- The inboard half of the guard ring round a drone's right rotor. It joins the rotor to its tilt bearing.
- Datum: the rotor's centre; x inboard, z up, in mm. The propeller is 330 across, with its blades at z = 36.5.
- The tilt housing, a 26 diameter tube, is bonded in. It ends at x = 204, and its axis runs through the datum and drops inboard, at 2° to the ring's plane. A fixed 16 shaft runs on inboard.
- A 6 diameter strut from the hub ends at radius 186, 82° from x toward the leading edge, rising 3°.
- The outer half ring meets this one on x = 0.
- A 3 thick fin is bonded into that joint at the trailing edge.
- A 3 thick arm stands on the ring from x = 181 to 193; an aerial lead, 1.1 thick, passes down beside it.
- The fixed wing root has two opposite stop dogs, 36° each, from x = 217.4. Travel is 110°, plus 1° at each end.
- Thrust is up to 38 N. Outdoors; 12 a year.

Thrust at the rotor's centre acts about 190 mm from the housing's socket, so the ring needs a deep, closed section there. I sinter it in PA12 as a hollow profile with 0.8 mm walls, about 43 mm wide. Its lip stands some 6 mm above the blade tips and shields them from the side.

The housing is bonded over about 28 mm, which gives π x 26 x 28 = 2,300 mm² of glue. Local bosses thicken the wall round housing, strut and arm. The shaft passes through a 19 mm hole.

Two stop dogs stand beside that hole. Half a turn less the root's 36° and 112° of travel leaves 32° for each.

The end walls at the joint are 2.75 mm thick. Each carries a hollow 9 mm spigot that locates the outer half, and half of the fin's slot is cut here. A closed section traps powder, so both end walls have windows, and drain holes in the underside let water out as well.

CAD program (CadQuery, mm):

```python
"""Side ring right. Drawn for the left rotor, then mirrored and turned -40° about x, as the printer takes it.
Turned back by 40°, it lies on the brief's datum, with the leading edge toward -y."""

import math
import cadquery as cq

WALL = 0.8  # all skins
SOCKET = 0.3  # play of a tube or peg that is bonded in nylon or plywood
LEAD_IN = 0.4  # chamfer of pegs and bores
SEAM = 0.3  # play of the arm in its slot
FAR = 400  # past any skin
ANHEDRAL = 2
RING_R, BORE_R = 215, 172
RING_BORE = [(190, -23), (177, -15), (172, 0), (172, 14), (172, 29), (175, 40), (191, 45), (204, 38)]
RING_TOP = [(209, 29), (212, 20), (213.6, 11), (215, 3), (222, 3)]
RING_BOTTOM = [(199, -23), (206, -19), (210, -14), (213, -8.5), (215, -3), (222, -3)]
STRIP_FROM = 19
RING_SPIGOT = (200, 8, 9, 6)  # radius, z, diameter, length
RING_WINDOW, DRAIN_D, DRAIN_R, DRAIN_BEARINGS = (184, 15, -12, 34), 10, 195, (25, 55)  # ways out for powder and water: radius, width, from z, to z
FIN_ROOT = [(186.5, 54), (198, 42), (198, 28), (186.5, 16), (179, -72)]  # the trailing edge; it widens at the neck
PLY = 3
STRUT_D = 6
STRUT_TO = 186
STRUT = (82, 3)  # bearing and rise, degrees
COUPLER_X = 70
COUPLER_L = 27
HOUSING_X = COUPLER_X + COUPLER_L
HOUSING_L = 107
HOUSING_D = 26
HOUSING_END = HOUSING_X + HOUSING_L
SHAFT_D = 16
STOP_R = 17
STOP_ARC = 32
STOP_TO = 219.5
ARM_T = 3
ARM_FOOT = (181, 193, 16)
ARM_ROOT = (44, 54.5)
COAX_HOLE = 2.4
COAX_Y = 2.4
DIAGONAL = -40


def block(x0, x1, y0, y1, z0, z1):
    return cq.Workplane("XY", origin=(x0, y0, z0)).box(x1 - x0, y1 - y0, z1 - z0, centered=False)


def rod(d, start, end, on="XY"):
    """A cylinder along a plane's normal."""
    return cq.Workplane(on).workplane(offset=start).circle(d / 2).extrude(end - start)


def moved_in(points, depth):
    """Control points of a section, moved to the inside by depth."""
    normal = cq.Vector(0, 0, -1)
    out = []
    for k, p in enumerate(points):
        a, b = ((points[i + 1] - points[i]).normalized() for i in (max(k - 1, 0), min(k, len(points) - 2)))
        along = (a + b).normalized()
        out.append(p + normal.cross(along) * (depth / max(a.dot(along), 0.88)))
    return out


def ring_body(depth=0):
    """The plain ring, a little more than half of it, about +x."""
    p = moved_in([cq.Vector(r, z, 0) for r, z in (*RING_BOTTOM[::-1], *RING_BORE, *RING_TOP)], depth)
    # the knots of the smooth cubic curve that the control points shape
    knots = [
        p[0],
        (p[1] * 3 + p[2] * 7 + p[3] * 2) * (1 / 12),
        *[(a + b * 4 + c) * (1 / 6) for a, b, c in zip(p[2:-4], p[3:-3], p[4:-2])],
        (p[-4] * 2 + p[-3] * 7 + p[-2] * 3) * (1 / 12),
        p[-1],
    ]
    return (
        cq.Workplane("XZ")
        .spline(
            knots,
            tangents=[(p[1] - p[0]) * 3, (p[-1] - p[-2]) * 3],
            parameters=[float(k) for k in range(len(knots))],
            scale=False,
        )
        .close()
        .revolve(190, (0, 0, 0), (0, 1, 0))
        .rotate((0, 0, 0), (0, 0, 1), -95)
        .intersect(rod(2 * (RING_R - depth), -50, 50))
    )


# z runs out along the strut from the hub's centre; x is level
bearing, rise = (math.radians(a) for a in STRUT)
strut = cq.Plane(
    origin=(0, 0, 0),
    xDir=(-math.sin(bearing), math.cos(bearing), 0),
    normal=(math.cos(rise) * math.cos(bearing), math.cos(rise) * math.sin(bearing), math.sin(rise)),
)

# The line of the hole that takes an aerial's lead through its ring; it starts from the bore
foot = (BORE_R - 2, -COAX_Y, STRIP_FROM - 10)
coax_way = cq.Plane(
    origin=foot,
    xDir=(0, 1, 0),
    normal=(sum(ARM_FOOT[:2]) / 2 - 1 - foot[0], 0, ARM_ROOT[0] - foot[2]),
)

arm, socket = (
    block(ARM_FOOT[0] - by, ARM_FOOT[1] + by, -ARM_T / 2 - by, ARM_T / 2 + by, ARM_FOOT[2] - by + SEAM / 2, 50)
    for by in (SEAM / 2, 1.8)
)

# A closed section of a ring, with sockets for the strut, the arm and the aerial's lead
hollow = (
    ring_body(WALL)
    .intersect(block(2.8, FAR, -FAR, FAR, -50, 50))
    .cut(rod(STRUT_D + 3.5, 160, STRUT_TO + 2, strut))
    .cut(socket)
    .cut(rod(COAX_HOLE + 3, 0, 80, coax_way))
)
half = (
    ring_body()
    .intersect(block(0.05, FAR, -FAR, FAR, -50, 50))
    .cut(hollow)
    .cut(rod(STRUT_D + SOCKET, 160, STRUT_TO + 0.5, strut))
    .cut(arm)
    .cut(rod(COAX_HOLE, 0, 80, coax_way))
)

# A window in each end wall of the half ring, and holes in its underside
r, width, low, high = RING_WINDOW
windows = (
    cq.Workplane("YZ")
    .pushPoints([(r, (low + high) / 2), (-r, (low + high) / 2)])
    .slot2D(high - low, width, 90)
    .extrude(3, both=True)
)
spots = [
    (DRAIN_R * math.cos(math.radians(way * b)), DRAIN_R * math.sin(math.radians(way * b)))
    for way in (1, -1)
    for b in DRAIN_BEARINGS
]
drains = cq.Workplane("XY", origin=(0, 0, -40)).pushPoints(spots).circle(DRAIN_D / 2).extrude(32)

fin_slot = (
    cq.Workplane("YZ")
    .polyline([(-u, v) for u, v in [(160, 54), *FIN_ROOT, (160, -72)]])
    .close()
    .offset2D(SOCKET, "intersection")
    .extrude((PLY + SOCKET) / 2, both=True)
)
half = half.cut(windows).cut(drains).cut(fin_slot)

# Hollow spigots
spigot_r, spigot_z, spigot_d, spigot_l = RING_SPIGOT
spigot_places = [(spigot_r, spigot_z), (-spigot_r, spigot_z)]
pegs = (
    cq.Workplane("YZ", origin=(1, 0, 0))
    .pushPoints(spigot_places)
    .circle(spigot_d / 2)
    .extrude(-spigot_l - 1)
    .faces("<X")
    .edges()
    .chamfer(LEAD_IN)
)
peg_bores = (
    cq.Workplane("YZ", origin=(-spigot_l - 1, 0, 0))
    .pushPoints(spigot_places)
    .circle((spigot_d - 3) / 2)
    .extrude(spigot_l + 5)
)
half = half.union(pegs).cut(peg_bores)

# Housing and shaft, with two stop dogs opposite one another
tilt = math.radians(ANHEDRAL)
axis = cq.Plane(origin=(0, 0, 0), xDir=(0, 1, 0), normal=(math.cos(tilt), 0, -math.sin(tilt)))
inside = SHAFT_D / 2 + 2
dog = (
    cq.Workplane("XZ")
    .polyline([(HOUSING_END + 1, inside), (STOP_TO, inside), (STOP_TO, STOP_R), (HOUSING_END + 1, STOP_R)])
    .close()
    .revolve(STOP_ARC, (0, 0, 0), (1, 0, 0))
)
half = half.union(rod(HOUSING_D + 4, BORE_R + 4, HOUSING_END + 3, axis))
half = half.union(rod(SHAFT_D + 7, HOUSING_END, RING_R + 2, axis))
for turn in (0, 180):
    half = half.union(
        dog.rotate((0, 0, 0), (1, 0, 0), turn - STOP_ARC / 2).rotate((0, 0, 0), (0, 1, 0), ANHEDRAL)
    )
half = half.cut(rod(HOUSING_D + SOCKET, 160, HOUSING_END, axis)).cut(rod(SHAFT_D + 3, 160, FAR, axis))

result = half.mirror("XZ").rotate((0, 0, 0), (1, 0, 0), DIAGONAL)
```
